Three upright copper bars, one per phase, end in a row on the front of our transformer. This part joins them into the neutral point and gives the station its neutral terminal.

- Uprights: 100 wide, 10 thick, centred at x = −525, 0 and 525 mm. Each has four 13.5 mm holes for M12 on a 50 mm square, all at one height.
- Station busbar: 100 wide, the same four-hole pattern. It needs a place of its own, clear of the uprights.
- Current: up to 1443 A between neighbouring uprights.
- Length: at most 1300 mm.

Joints must stay sound for decades in dry indoor air, with bolts that are retightened at service. One for each transformer, so 300 a year.

Copper flat bar of 100 x 10 matches the uprights, so every joint overlaps fully on 100 x 100 mm. Its 1000 mm² carry 1443 A at 1.4 A/mm². Across a row of two 13.5 mm holes 730 mm² remain, and the density is 2.0 A/mm².

The station's terminal goes midway between the centre and right-hand uprights, at x = 262.5. That leaves 162 mm free on each side of its busbar, and the bar needn't grow past the last upright to make room. So the length is 1160: the outermost holes at 550, and 30 mm beyond.

There are four groups of four holes, all on the same 50 mm square, and one drilling jig serves them. The bar is sawn from stock with its 1 mm edge radius, drilled and then tinned all over, which keeps the contact faces from oxidising.

The model, in CadQuery:

```python
"""Neutral bar."""

import cadquery as cq

PITCH = 525
PHASE_X = (-PITCH, 0, PITCH)  # phases C, B, A
CLEAR = {4: 4.5, 8: 9, 10: 11, 12: 13.5, 16: 17.5}
BAR_W = 100
BAR_T = 10
BAR_EDGE_R = 1
BAR_HOLE_PITCH = 50
NEUTRAL_L = 1160
PAD_HOLES = [(a * BAR_HOLE_PITCH / 2, b * BAR_HOLE_PITCH / 2) for a in (-1, 1) for b in (-1, 1)]
NEUTRAL_PADS = (*PHASE_X, PITCH / 2)  # one for each riser, and the terminal

bar = (
    cq.Workplane("XY")
    .box(NEUTRAL_L, BAR_W, BAR_T)
    .edges("|X")
    .fillet(BAR_EDGE_R)
    .faces(">Z")
    .workplane(origin=(0, 0, 0))
    .pushPoints([(x + dx, dy) for x in NEUTRAL_PADS for dx, dy in PAD_HOLES])
    .hole(CLEAR[12])
)

result = bar
```
